- Joins the last motor of a robot's wrist to its reducer. The reducer's input sits directly on the motor shaft, so the two must share one axis.
- Datum: floor of a counterbore in the wrist's nose, 76 mm across and 6 mm deep, with six M3 threads on a 69 mm circle, the first at 0°.
- Motor, behind: mounting face level with the datum; pilot 30 mm across, 2.5 mm high; M3 threads on a 46 mm circle at 135° and 315°.
- Reducer, in front: its 76 mm flange seats level with the nose, 6 mm above the datum. Its 60 mm body reaches 2 mm behind that seat. Long M3 screws pass through the flange and this part into the wrist.
- Loads: 18 N m peak reaction from the reducer; 140 N sideways at the tool face, 30 mm in front of the reducer's seat.
- Earth: the wrist gets its protective earth from the frame of the 220 V motor, through this part.
- Sealed; 400 needed a year.

Concentricity decides this part. It is turned from 6061-T6 bar, and the motor's 30 mm bore and the reducer's 60 mm recess are cut in one chucking, so they share an axis. The screw holes follow on a mill, and the piece is anodised. Anodised all over, it would cut the wrist off from its earth, since the film insulates. So the whole back face, on which both the motor and the wrist bear, is masked and left bare, and carries the earth from one to the other. The wrist's designer is asked to keep the counterbore's floor free of paint, since it is the other half of that contact.

It is a disc 75.97 mm across and 6 mm thick. It fills the wrist's counterbore, so the reducer's flange seats level with the nose. The recess is 2.2 mm deep for a body that reaches 2 mm, so the body never bottoms and the flange always seats.

That leaves a 3.8 mm web for the motor. Its two M3 screws are countersunk, since the reducer's back is only 0.2 mm above them.

Six plain 3.4 mm holes let the long screws clamp reducer, adapter and wrist as one stack. At peak torque each holds 18 / (6 × 0.0345) = 87 N by friction.

The part in CadQuery (millimetres):

```python
"""J6 adapter."""

import cadquery as cq

LEAD_IN = 0.5
NOSE_Z = -55

GEAR6_OD, GEAR6_PCD, GEAR6_COUNT, GEAR6_SCREW = 76, 69, 6, 3
GEAR6_BODY, GEAR6_DEPTH = 60, 2
MOTOR50_PILOT, MOTOR50_PCD, MOTOR50_COUNT, MOTOR50_SCREW = 30, 46, 2, 3
PLAY = 0.03
J6_MOTOR_Z, J6_SEAT = -49, NOSE_Z
CLEAR = {3: 3.4, 4: 4.5, 5: 5.5, 6: 6.6, 8: 9, 10: 11}

J6_ADAPTER_T, J6_PLUGS = J6_MOTOR_Z - J6_SEAT, -90
FLOOR_Z = J6_ADAPTER_T - GEAR6_DEPTH - 0.2
J6_ADAPTER = [
    (MOTOR50_PILOT / 2 + LEAD_IN, 0),
    ((GEAR6_OD - PLAY) / 2 - LEAD_IN, 0),
    ((GEAR6_OD - PLAY) / 2, LEAD_IN),
    ((GEAR6_OD - PLAY) / 2, J6_ADAPTER_T),
    (GEAR6_BODY / 2 + LEAD_IN, J6_ADAPTER_T),
    (GEAR6_BODY / 2, J6_ADAPTER_T - LEAD_IN),
    (GEAR6_BODY / 2, FLOOR_Z),
    (MOTOR50_PILOT / 2, FLOOR_Z),
    (MOTOR50_PILOT / 2, LEAD_IN),
]

# anodised, but for the back face at z = 0, which is masked: it carries the wrist's earth
result = (
    cq.Workplane("XZ")
    .polyline(J6_ADAPTER)
    .close()
    .revolve(360, (0, 0, 0), (0, 1, 0))
    # gear flange screws
    .copyWorkplane(cq.Workplane("XY", origin=(0, 0, J6_ADAPTER_T)))
    .polarArray(GEAR6_PCD / 2, 0, 360, GEAR6_COUNT)
    .hole(CLEAR[GEAR6_SCREW])
    # motor screws, for ISO 10642 screws
    .copyWorkplane(cq.Workplane("XY", origin=(0, 0, FLOOR_Z)))
    .polarArray(MOTOR50_PCD / 2, 45 + J6_PLUGS, 360, MOTOR50_COUNT)
    .cskHole(CLEAR[MOTOR50_SCREW], 2.25 * MOTOR50_SCREW, 90)
)
```
